Design a hub that serves all three wheels of a 35 kg unmanned aeroplane landing on grass and gravel.

- Tyre: hollow rubber, 106 × 34 mm, with a 24 mm wide bead on a 54 mm seat. It is bonded on and needs side support.
- Bearings: two in each wheel, 22 mm outside diameter, 7 mm wide; on the main wheels the inboard one is 6 mm wide. Their outer faces are to lie 22 mm apart with two 7 mm bearings.
- Between the bearings a 12 mm spacer or a stepped axle must turn freely.
- Load: 1.5 kN radial in a hard landing, at up to 4,000 rpm.
- Room: 42 mm between the nose fork's plates.
- Needed: 120 a year.

One symmetrical hub can fit either side and all three places, so I turn it from 6061 bar with a bearing seat from each face. Each seat is 7 mm deep and ends at a shoulder. The 19 mm bore between them clears spacer and axle. The narrower 6 mm bearing uses the same seat, pushed against its shoulder.

The seats are 0.01 mm under 22 mm for a light press. Half of 1.5 kN on 22 × 6 mm is only 6 MPa.

The rim is 28 mm wide, with 2 mm flanges of 60 mm diameter that hold the tyre's bead sideways. The faces are dished to the 22 mm boss width inside 48 mm. Six 8 mm holes on a 36 mm circle lighten the disc and still leave 3 mm of metal outside the bearing seats.

The part in build123d (millimetres):

```python
"""Wheel hub."""

from build123d import *

HUB_SEAT, HUB_FLANGE, HUB_W, HUB_BOSS, HUB_DISH, HUB_HOLES = 54, 60, 28, 22, 48, (6, 8, 36)  # holes: count, size, circle
WHEEL_BEARING = (8, 22, 7, 12.5)


def curve(points):
    return Edge.make_spline(list(points), parameters=list(range(len(points))))


def closed(*runs):
    """A closed wire of curves (lists of points) and corners (points), joined by straight lines."""
    runs = [run if isinstance(run, list) else [run] for run in runs]
    edges = []
    for run, following in zip(runs, runs[1:] + runs[:1]):
        if len(run) > 1:
            edges.append(curve(run))
        if (run[-1] - following[0]).length > 1e-6:
            edges.append(Edge.make_line(run[-1], following[0]))
    return Wire(edges)


def turned(profile):
    """A solid of revolution about z from corners (radius, z)."""
    return Solid.revolve(Face(closed(*(Vector(r, 0, z) for r, z in profile))), 360, Axis.Z)


def hub_profile():
    """One half of the hub, from the bore's middle to the rim's."""
    _, seat, width, _ = WHEEL_BEARING
    boss, rim, r = HUB_BOSS / 2, HUB_W / 2, seat / 2 - 0.005
    return [(9.5, boss - width), (r, boss - width), (r, boss - 0.5), (r + 0.5, boss), (HUB_DISH / 2, boss), (HUB_SEAT / 2, rim), (HUB_FLANGE / 2 - 0.5, rim), (HUB_FLANGE / 2, rim - 0.5),
            (HUB_FLANGE / 2, rim - 2), (HUB_SEAT / 2, rim - 2)]


count, d, circle = HUB_HOLES
with BuildPart() as hub:
    add(turned(hub_profile() + [(r, -z) for r, z in hub_profile()[::-1]]))
    with PolarLocations(circle / 2, count):
        Hole(d / 2)

result = hub.part
```
